- Lets a sensor count the turns of a lift's ball screw, so that a lost drive belt is noticed. One pulse must mean 1.5 mm of lift or less; the screw's lead is 10 mm.
- Shaft: 20 mm, standing upright, with a 25 mm shoulder below. A pulley hub of 50 mm is drawn down from above and clamps the wheel.
- A 6 mm key stands 2.5 mm out of the shaft; its end begins 2 mm above the shoulder.
- Sensor: inductive, M12, range 4 mm, 2 kHz. It looks up from below at 36 mm from the axis, with its face 2 mm under the shoulder.
- Free room: 49 mm from the axis.
- Speed: 900 rpm. No torque but its own inertia.
- 200 a year.

Eight teeth on a 10 mm lead give a pulse every 1.25 mm. At 900 rpm that is 15 x 8 = 120 pulses a second, far below what the sensor can follow.

An inductive sensor wants steel that covers its whole face. The teeth are therefore 13 mm wide and reach from a 54 mm root circle out to 86 mm across, so a 12 mm face at 36 mm radius is fully covered. The gaps there are about 15 mm, wide enough to switch off. The root circle also gives the 50 mm hub a full seat.

A flat 4 mm blank of S235 does all this straight from the laser, then gets zinc plate. The bore is 20.3 mm and the keyway 6.3 mm wide, loose enough for a laser-cut edge. The play costs nothing, because the clamped faces hold the wheel and the key's end only keeps it from creeping round.

CAD program (CadQuery, mm):

```python
"""Pulse wheel."""

import cadquery as cq

LASER_PLAY = 0.3
PULSE_WHEEL, PULSE_ROOT, PULSE_TEETH, PULSE_TOOTH, PULSE_THICK = 86, 54, 8, 13, 4
JOURNAL = (17, 20)
FEATHER = (6, 25, 3.5)


def make_pulse_wheel():
    """Clamped on the ball screw under the pulley, on the pulley's key. The belt sensor counts its teeth."""
    wheel = cq.Workplane("XY").circle(PULSE_ROOT / 2).extrude(PULSE_THICK)
    tooth = cq.Workplane("XY").box(PULSE_WHEEL / 2, PULSE_TOOTH, PULSE_THICK, centered=(False, True, False))
    for i in range(PULSE_TEETH):
        wheel = wheel.union(tooth.rotate((0, 0, 0), (0, 0, 1), i * 360 / PULSE_TEETH))
    wheel = wheel.edges("|Z").fillet(2)

    bore = cq.Workplane("XY").circle((JOURNAL[1] + LASER_PLAY) / 2).extrude(PULSE_THICK)
    keyway = cq.Workplane("XY").box(
        JOURNAL[1] / 2 + FEATHER[0] - FEATHER[2] + 0.5,
        FEATHER[0] + LASER_PLAY,
        PULSE_THICK,
        centered=(False, True, False),
    )
    return wheel.cut(bore).cut(keyway)


result = make_pulse_wheel()
```
